Four of these a year tie the front and rear top beams of a welded steel test stand and carry one bolt each, from which a swinging head hangs. Taking the bolt's vertical axis as datum, the front beam's face is 114.3 mm ahead and the rear beam's 88.9 mm behind. The bolt runs in a steel sleeve of 15.875 mm diameter, which starts level with the beams' tops and continues below this part. The head's side is 8 to 10 mm inward of the bolt, and its corners sweep up to 52 mm below the beams' tops; a finger needs 25 mm above them. The bolt brings 250 N up or down, and a person may lean on top with 500 N.

The finger room settles the height. From 52 mm down to the head's sweep, less 25 mm for the finger, 27 mm is left. So the piece is a 50.8 x 25.4 mm steel tube laid flat, 203.2 mm long, sawn square and welded between the beams.

A 16 mm hole through both 3 mm walls takes the sleeve, which is welded in. The hole sits 9.5 mm off the tube's centreline, so the tube can stand outward and cover less than 10 mm of the head's width.

Leaning while the bolt pulls down is the worst load: (500 + 250) × 114.3 × 88.9 / 203.2 = 37,500 N mm at the bolt. Across the drilled section, about 2,200 mm³, that is 17 MPa. A 4 mm vent in one side lets air out while the sleeve's weld closes the tube.

The part in CadQuery (millimetres):

```python
"""Cross tube, about its own middle: X runs to the rear, Y is vertical and +Z faces the head. The bolt's axis is at x = 12.7, z = 9.5."""

import cadquery as cq

TUBE, TUBE_R = 50.8, 4.8
TUBE_WALL = 3
FRAME_TOP = 304.8
VENT = 4  # lets the air out of each welded tube
CROSS_L, CROSS_OFFSET = FRAME_TOP - 2 * TUBE, 9.5  # length between the beams; from the tube's centreline to the bolt
CROSS_H = 25.4  # flat, so that a finger has 25 mm over the swinging head
SLEEVE_HOLE = 16
HANGER_W = 190.5
HANGER_SCREW = 69.85
AXIS_Y = (HANGER_W - FRAME_TOP) / 2
SLEEVE_Y = AXIS_Y + HANGER_SCREW


def frame_tube(length, wall=TUBE_WALL, high=TUBE):
    """Box tube along X, with square ends."""
    bore = (
        cq.Workplane("XY")
        .box(length, high - 2 * wall, TUBE - 2 * wall)
        .edges("|X")
        .fillet(TUBE_R - wall)
    )
    return cq.Workplane("XY").box(length, high, TUBE).edges("|X").fillet(TUBE_R).cut(bore)


sleeve_hole = (
    cq.Workplane("XZ")
    .center(SLEEVE_Y, CROSS_OFFSET)
    .circle(SLEEVE_HOLE / 2)
    .extrude(CROSS_H, both=True)
)
vent = (
    cq.Workplane("XY", origin=(-TUBE, 0, TUBE / 2))
    .circle(VENT / 2)
    .extrude(-2 * TUBE_WALL)
)

result = frame_tube(CROSS_L, high=CROSS_H).cut(sleeve_hole).cut(vent)
```
